Between a motor's rear shield and its cover, this part holds an encoder true to the shaft, and it must keep coolant out at both joints. Taking the shield's rear face as datum, the shield offers a 102 mm bore 8 mm deep that opens in front into a room 100 mm wide, two M3 threads at the sides on a 109 mm circle and four M4 threads on the diagonals of a 111 mm circle; the cover, 122 mm across, starts 5 mm behind the datum, has bosses that start at radius 50.2, and is held by screws that run through to the M4 threads. The encoder's 58 mm flange lies 9 mm in front of the datum, with a 50 mm pilot 3 mm long and three M3 clamps on a 68 mm circle, and a 19 mm coupling reaches it from the front; yearly need, 3,000.

Running true matters most here, so I turn the part from 6061 tube and cut the shield's spigot and the encoder's 50 mm bore in one chucking.

The middle is a dish with a 5 mm floor, which puts the encoder's flange 9 mm in front of the shield's face. The spigot has 0.06 mm of play in its bore and a groove for a 2 mm O-ring.

On the rear, a 0.8 mm recess takes a 1 mm gasket. The cover stops on the metal rim outside it, so the screws can't crush the rubber. A 100 mm pilot centres the cover by its bosses. Two countersunk M3 screws hold the adapter by itself, so it stays in place while the cover is off; their heads lie below the gasket.

The model, in build123d:

```python
"""Encoder adapter."""

from math import radians, tan
from build123d import *

CLEARANCE = {3: 3.4, 4: 4.5, 5: 5.5, 8: 9}
GASKET_GAP = 0.8
GROOVE_W = 2.7
GROOVE_DEPTH = 1.6
SPIGOT_PLAY = 0.06
GROOVE_FROM = 2.3  # from the joint face to a spigot's groove
FLANGE_T = 18
SEAT_PLAY = 0.02
HOUSING_L = 260
HOUSING_END = FLANGE_T + HOUSING_L
SHIELD_L = 71
REGISTER_D, REGISTER_L = 102, 7  # centres the encoder adapter
ADAPTER_AT = HOUSING_END + SHIELD_L
COVER_AT = 354
COVER_D = 122
COVER_CIRCLE = 111
ADAPTER_RIM = COVER_AT - ADAPTER_AT
GASKET_SEAT, GASKET_SEAT_D = ADAPTER_RIM - GASKET_GAP, 120  # the cover stops on the metal outside this recess
ADAPTER_CIRCLE, ADAPTER_SCREWS, ADAPTER_SINK_D = 109, 2, 6.8  # the adapter's own countersunk screws
COVER_PILOT_D, DISH_DEPTH, DISH_T = 100, 9, 5
ENCODER_PILOT = 50
CLAMP_CIRCLE = 68


def outline(corners, plane=Plane.XY):
    """A closed sketch through corners, each (u, v) or (u, v, radius)."""
    points, runs = [Vector(c[:2]) for c in corners], []
    for k, corner in enumerate(corners):
        back, on = (points[k - 1] - points[k]).normalized(), (points[(k + 1) % len(points)] - points[k]).normalized()
        reach = corner[2] / slope(back.get_angle(on) / 2) if len(corner) == 3 else 0
        runs.append((points[k] + back * reach, points[k] + on * reach, -back))
    with BuildSketch(plane) as sketch:
        with BuildLine():
            for (start, end, heading), (following, *_) in zip(runs, runs[1:] + runs[:1]):
                if start != end:
                    TangentArc(start, end, tangent=heading)
                if end != following:
                    Line(end, following)
        make_face()
    return sketch.sketch


def half_section(corners):
    return outline(corners, Plane.XZ)


def ring_section(bore, outside, z0, z1, edge=0.0):
    a, b = bore / 2, outside / 2
    if not edge:
        return half_section([(a, z0), (b, z0), (b, z1), (a, z1)])
    return half_section([(a + edge, z0), (b - edge, z0), (b, z0 + edge), (b, z1 - edge), (b - edge, z1), (a + edge, z1), (a, z1 - edge), (a, z0 + edge)])


def slope(angle):
    return tan(radians(angle))


def groove_section(diameter, z):
    return ring_section(diameter - 2 * GROOVE_DEPTH, diameter + 2, z, z + GROOVE_W)


REGISTER_R = (REGISTER_D - SPIGOT_PLAY) / 2
DISH_FRONT = -DISH_DEPTH - DISH_T
ADAPTER_FRONT = [(45, DISH_FRONT), (46, DISH_FRONT + 1), (46, -REGISTER_L), (REGISTER_R - 0.6, -REGISTER_L), (REGISTER_R, 1 - REGISTER_L), (REGISTER_R, 0),
                 (COVER_D / 2 - 0.4, 0), (COVER_D / 2, 0.4)]
ADAPTER_REAR = [(COVER_PILOT_D / 2 - 0.6, ADAPTER_RIM + 2.7), (COVER_PILOT_D / 2, ADAPTER_RIM + 2.1), (COVER_PILOT_D / 2, ADAPTER_RIM), (COVER_D / 2 - 0.2, ADAPTER_RIM), (COVER_D / 2, ADAPTER_RIM - 0.2)]
ADAPTER_INSIDE = [(47, ADAPTER_RIM + 2.7), (46, -2), (42, -4), (41.5, -DISH_DEPTH), (ENCODER_PILOT / 2 + 0.5, -DISH_DEPTH),
                  ((ENCODER_PILOT + SEAT_PLAY) / 2, -DISH_DEPTH - 0.5), ((ENCODER_PILOT + SEAT_PLAY) / 2, DISH_FRONT)]
CLAMP_START = 30

with BuildPart() as adapter:
    revolve(half_section([*ADAPTER_FRONT, *reversed(ADAPTER_REAR), *ADAPTER_INSIDE]), Axis.Z)
    revolve(groove_section(2 * REGISTER_R, -GROOVE_FROM - GROOVE_W), Axis.Z, mode=Mode.SUBTRACT)
    revolve(ring_section(COVER_PILOT_D, GASKET_SEAT_D, GASKET_SEAT, ADAPTER_RIM), Axis.Z, mode=Mode.SUBTRACT)
    with PolarLocations(COVER_CIRCLE / 2, 4, 45):
        Hole(CLEARANCE[4] / 2)
    with Locations((0, 0, GASKET_SEAT)), PolarLocations(ADAPTER_CIRCLE / 2, ADAPTER_SCREWS):
        CounterSinkHole(CLEARANCE[3] / 2, ADAPTER_SINK_D / 2, counter_sink_angle=90)
    with Locations((0, 0, -DISH_DEPTH)), PolarLocations(CLAMP_CIRCLE / 2, 3, CLAMP_START):
        CounterSinkHole(1.5, 1.8, counter_sink_angle=90)  # M3

result = adapter.part
```
